This frame tidies up the display, keypad and one button on a sloping 2 mm control panel. Measured from its middle, across and up:

- Display at (9.5, 16): its metal frame, 71.3 x 24.3 mm, stands 0.2 mm proud of the panel, and the glass shows through 64.5 x 14.
- Keypad at (9.5, -17): 66 x 27 mm, rising 4.5 mm above the panel.
- Button at (-39.5, -17): a 12 mm bushing, with an 18 x 14 head that rests on your part.
- The circuit board behind hangs from your part, through 4.6 mm holes in the panel at (±53, ±35).

A lamp begins 48 mm above the middle; at the sides there is over 100 mm. No screw heads should show, and gloved fingers press here all day. 40 a year.

Display and keypad both stand above the panel, by different amounts, so the frame needs some thickness and a step behind the display. I mill it from 3 mm 6061 sheet and powder coat it.

The display window is 64 x 13 mm, slightly smaller than the glass opening, which hides the metal edge. Behind it a recess of 73.3 x 26.3 mm, 1 mm deep, gives the proud frame 0.8 mm of air and leaves 2 mm of metal in front.

The keypad opening has 0.2 mm of play all round, and the keypad stands 1.5 mm above the face. The bushing hole is 12.2 mm.

At 115 x 79 mm the plate keeps its full thickness at the four board points, so studs can be welded to its back and nothing shows in front. A 1 mm bevel and 1.5 mm corners spare the gloves.

The model, in CadQuery:

```python
"""Bezel."""

import cadquery as cq

BUSHING_HOLE = 12.2
BEZEL, BEZEL_BEVEL = (115, 79, 3), 1
BEZEL_RECESS = 1
LCD_UV = (9.5, 16)
LCD_WINDOW = (64, 13)
KEYPAD_UV = (9.5, -17)
KEYPAD = (66, 27)
TIME_UV = (-39.5, -17)
LCD_FRAME = (71.3, 24.3)


def slab(length, width, radius, z0, z1, centre=(0, 0)):
    return (
        cq.Workplane("XY", origin=(*centre, z0))
        .box(length, width, z1 - z0, centered=(True, True, False))
        .edges("|Z")
        .fillet(radius)
    )


width, height, t = BEZEL
bezel = (
    slab(width, height, 1.5, 0, t)
    .faces(">Z")
    .edges()
    .chamfer(BEZEL_BEVEL)
    .cut(slab(*LCD_WINDOW, 2, 0, t, LCD_UV))
    .cut(slab(LCD_FRAME[0] + 2, LCD_FRAME[1] + 2, 2, 0, BEZEL_RECESS, LCD_UV))
    .cut(slab(KEYPAD[0] + 0.4, KEYPAD[1] + 0.4, 2, 0, t, KEYPAD_UV))
    .cut(cq.Workplane("XY").center(*TIME_UV).circle(BUSHING_HOLE / 2).extrude(t))
)

result = bezel
```
